- Carries the 8 mm air hoses of sliding clamps along the open middle of a machine bed, from one cross rib to the next.
- Ribs are 8 mm thick and 775 mm apart, centre to centre. Each offers a flat seat 140 mm wide, which it shares with the next bay's piece.
- Hoses lie along it in up to two layers and roll up into loops as the clamps move. They must not slip off sideways.
- Aluminium chips and mist fall on it all day and must not pile up under the hoses.
- Load: the hoses, and 100 N from a hand at mid-span.
- 360 a year.

This is a light bridge that holds hoses but not chips. I fold it from 2 mm S235 as a shallow channel; laser cutting makes the openings in the same step as the blank.

It is 130 mm wide, which leaves 5 mm each side on the rib's seat, and 774 mm long. Each end rests 3.5 mm on its half of the rib, where it is welded, with 1 mm between neighbours. The lips are 24 mm high, 22 mm inside, so two layers of 8 mm hose stay in.

Six 100 mm holes at 125 mm pitch open nearly half of the floor to chips. The 25 mm bridges between them still support the hoses.

Along its length, the weakest section runs through a hole, where the lips do most of the work: I is about 8,700 mm⁴. A 100 N hand gives 100 x 775 / 4 = 19.4 N m, about 35 N/mm² at the lip's edge and 0.5 mm of sag. The hand itself lands on the 25 mm bridge at mid-span, which bends from lip to lip: 100 x 128 / 4 = 3.2 N m on a section modulus of 16.7 mm³ gives about 190 N/mm². That is the highest stress in the piece, still under the 235 N/mm² at which S235 yields, and the bridge dips about 1 mm more.

The part in CadQuery (millimetres):

```python
"""Hose tray. From one rib's seat to the next; chips fall through its holes."""

import cadquery as cq

SHEET = 2
PANEL_PITCH = 775
HOSE_TRAY_W, HOSE_TRAY_H, HOSE_TRAY_HOLE_D, HOSE_TRAY_PITCH = 130, 24, 100, 125

length = PANEL_PITCH - 2 * 0.5
radius = SHEET

inside = (
    cq.Workplane("XY", origin=(0, 0, SHEET))
    .box(length, HOSE_TRAY_W - 2 * SHEET, HOSE_TRAY_H, centered=(True, True, False))
    .edges("|X and <Z")
    .fillet(radius)
)
holes = (
    cq.Workplane("XY")
    .rarray(HOSE_TRAY_PITCH, 1, 6, 1)
    .circle(HOSE_TRAY_HOLE_D / 2)
    .extrude(SHEET)
)
tray = (
    cq.Workplane("XY")
    .box(length, HOSE_TRAY_W, HOSE_TRAY_H, centered=(True, True, False))
    .edges("|X and <Z")
    .fillet(radius + SHEET)
    .cut(inside)
    .cut(holes)
)

result = tray
```
